The hard stop of a robot's base axis is a pin in the iron base, 184 mm from the axis, that carries a polyurethane buffer sleeve 32 mm across and 48 mm long; sleeve and socket are bored to suit the pin, and the boss allows a socket 31 mm deep. A lug on the turret strikes the sleeve from 28.5 mm above the seat upward, and the turret passes over at 56 mm. The pin must carry the drive's peak of 3.75 kN, but in a runaway of 290 J it must bend before the force reaches 13.5 kN, which would damage the arm, and then be replaceable; 600 a year.

This pin is a fuse, so it needs an upper limit on strength as much as a lower one. The push acts about 38 mm above the seat. At 18 mm diameter the full plastic section is 18³ / 6 = 972 mm³. The pin is of annealed low-carbon bar, certified to yield at 180 MPa or more and to have a strength of 360 MPa at most. So it gives way at 175 N m or more, which is 4.6 kN. The drive's peak makes 143 N m, which takes the outer 3 mm past yield, but the core stays elastic and holds.

As the pin leans away, the push moves down to the lug's lower edge, 28.5 mm above the seat. At 360 MPa the pin takes 350 N m, so it passes 12.3 kN there, 1.2 kN less than would damage the arm. Common S235 can be as strong as 510 MPa and then takes 496 N m. That is 13 kN at 38 mm, but 17.4 kN at 28.5 mm, 3.9 kN more than the arm stands. A hardened alloy steel would pass far more, so the pin is turned and left soft. I estimate that 290 J bends it by about 60°, against 50° in S235, which is to be tested. A 16 mm pin in S235 would pass only 12.2 kN, but 290 J would bend it by about 70°, where the lug slips over its head.

The foot is 30 mm long and 0.035 mm oversize for a press fit, with a tapered lead. The socket is blind, so a bent pin is sawn off at the seat, and its stump is drilled, tapped M12 and drawn out with a screw. A head of 25 × 3 mm keeps the sleeve on and ends 51 mm above the seat, 5 mm under the turret.

The model, in build123d:

```python
"""Stop pin."""

from typing import NamedTuple
from build123d import *

PITCH = {3: 0.5, 4: 0.7, 5: 0.8, 6: 1, 8: 1.25, 10: 1.5, 16: 2}
DRILL_POINT = 140
LEAD_IN = 0.5
EDGE_LEAD = (LEAD_IN, 45)


def up(z, x=0, y=0):
    return Plane((x, y, z), (1, 0, 0), (0, 0, 1))


def rounded(points):
    """A polygon through (u, v) or (u, v, corner radius)."""
    turning = sum(a[0] * b[1] - a[1] * b[0] for a, b in zip(points, points[1:] + points[:1]))
    points = points if turning > 0 else points[::-1]
    face = Face(Wire.make_polygon([(p[0], p[1], 0) for p in points]))
    for u, v, radius in (p for p in points if len(p) == 3 and p[2]):
        face = face.fillet_2d(radius, [face.vertices().sort_by_distance((u, v, 0))[0]])
    return face


def turn(plane, profile, mode=Mode.ADD):
    """Revolves corners (radius, height) about a plane's normal."""
    revolve(plane * (Plane.XZ * rounded(profile)), Axis(plane.origin, plane.z_dir), mode=mode)


class Holes(NamedTuple):
    """Holes from a plane into the metal. kind: drill, ream, tap, or flat for spot faces and counterbores."""

    plane: Plane
    spots: list
    d: float
    depth: float
    kind: str = "drill"
    through: bool = False
    above: float = 0  # metal that may stand over the plane
    fine: float = 0  # pitch of a fine thread
    point: int = DRILL_POINT

    @property
    def pitch(self):
        return self.fine or PITCH[self.d]

    @property
    def drill(self):
        return round(self.d - {"tap": self.kind == "tap" and self.pitch, "ream": 0.2}.get(self.kind, 0), 2)

    @property
    def drill_depth(self):
        return self.depth + (0 if self.through else {"tap": self.kind == "tap" and 2.5 * self.pitch, "ream": 1}.get(self.kind, 0))


class Seat(NamedTuple):
    """A round seat with a flat floor, from a plane into the metal. cored: the hole that the casting has there."""

    plane: Plane
    d: float
    depth: float
    cored: float
    fit: bool = True
    lead: tuple = EDGE_LEAD


class Stop(NamedTuple):
    """Hard stop of an axis: a solid polyurethane buffer on a steel pin, which is pressed into a reamed socket.."""

    seat: Plane
    d: float
    length: float
    pin: float = 20

    def face(self, stock):
        return Seat(self.seat.offset(stock), self.d + 2, stock, 0, False)

    def socket(self):
        return Holes(self.seat, [(0, 0)], self.pin, STOP_SOCKET + 1, "ream")


STOP_SOCKET = 30
STOP_HEAD = (25, 3)
STOP_GRIP = 0.035
BOX_TOP = 229
J1_STOP = Stop(up(BOX_TOP - 1.5, 184), 32, 48, 18)


def stop_pin_profile(stop):
    """z = 0 is the buffer's seat."""
    radius, (head, height) = (stop.pin + STOP_GRIP) / 2, STOP_HEAD
    top = stop.length + height
    return [(0, -STOP_SOCKET), (radius - 1, -STOP_SOCKET), (radius, 2 - STOP_SOCKET), (radius, stop.length), (head / 2, stop.length), (head / 2, top - 1), (head / 2 - 1, top), (0, top)]


stop = J1_STOP  # of annealed low-carbon bar, 360 MPa strong at most, so that it bends before the arm is harmed

with BuildPart() as part:
    turn(up(0), stop_pin_profile(stop))

result = part.part
```
